- A cross member near the middle of a model loader's rear frame. It carries the two rear posts of the electronics deck.
- Datum: the frame's centre plane and the beam's top face; sizes in mm.
- Fits between two side plates 66 apart. One M3 screw enters each end, 13 below the top.
- On top lies a 2 thick tray. The posts' M3 studs, 8 long, pass through it 29 either side of centre.
- The drive motor's leads cross beneath, within 20 of centre; keep the space lower than 9 below the top free for them.
- Worst load: someone lifts the whole 7 kg machine by its deck, 69 N.
- 5 a year, used outdoors.

The ends need depth for crossing threads, while the middle must stay shallow for the leads. That makes a bridge shape, milled from aluminium and anodised.

It is 8 mm thick, enough for an M3 thread with 2.5 mm either side. The ends are 17 mm deep. The post's thread is 7 mm deep, and its drill point stops about 3 mm above the side screw's thread, so the two holes don't meet.

Between 22 mm either side of centre the beam is only 7 mm deep, which leaves the leads their passage. Even if all 69 N acted at mid-span, the moment would be 69 x 66 / 4 = 1,140 N mm. On a 7 x 8 mm section that is 17 MPa.

The model, in CadQuery:

```python
"""Post beam. z counts from the ground, so the beam's top face lies at z = 112; y counts from the frame's centre plane."""

from math import radians, tan
import cadquery as cq

FRAME_HALF = 33
FRAME_TOP = 112
BEAM_X = -125
POST_Y = 29
BEAM_SCREW = (BEAM_X, FRAME_TOP - 13)
PITCH = {1.6: 0.35, 2: 0.4, 2.5: 0.45, 3: 0.5, 4: 0.7, 5: 0.8, 6: 1, 6.35: 1.27, 8: 1.25}
DOWN = (0, 0, -1)
SIDES = (1, -1)


def tapped(point, way, size, depth):
    """Blind metric threads, drilled two pitches deeper."""
    core, floor = round((size - PITCH[size]) * 20) / 40, depth + 2 * PITCH[size]
    hole = (
        cq.Workplane("XZ")
        .polyline([(0, 0), (size / 2, 0), (size / 2, depth), (core, depth), (core, floor), (0, floor + core * tan(radians(20)))])
        .close()
        .revolve(360, (0, 0), (0, 1))
    )
    return cq.Workplane(obj=hole.val().moved(cq.Plane(origin=point, normal=way).location))


low = BEAM_SCREW[1] - 4
part = (
    cq.Workplane("YZ")
    .polyline([
        (-FRAME_HALF, low), (-22, low), (-22, FRAME_TOP - 7), (22, FRAME_TOP - 7),
        (22, low), (FRAME_HALF, low), (FRAME_HALF, FRAME_TOP), (-FRAME_HALF, FRAME_TOP),
    ])
    .close()
    .extrude(4, both=True)
    .edges("|X")
    .edges(cq.selectors.BoxSelector((-5, -23, FRAME_TOP - 8), (5, 23, FRAME_TOP - 6)))
    .fillet(4)
)
for s in SIDES:
    part = part.cut(tapped((0, s * FRAME_HALF, BEAM_SCREW[1]), (0, -s, 0), 3, 7))
    part = part.cut(tapped((0, s * POST_Y, FRAME_TOP), DOWN, 3, 7))

result = part
```
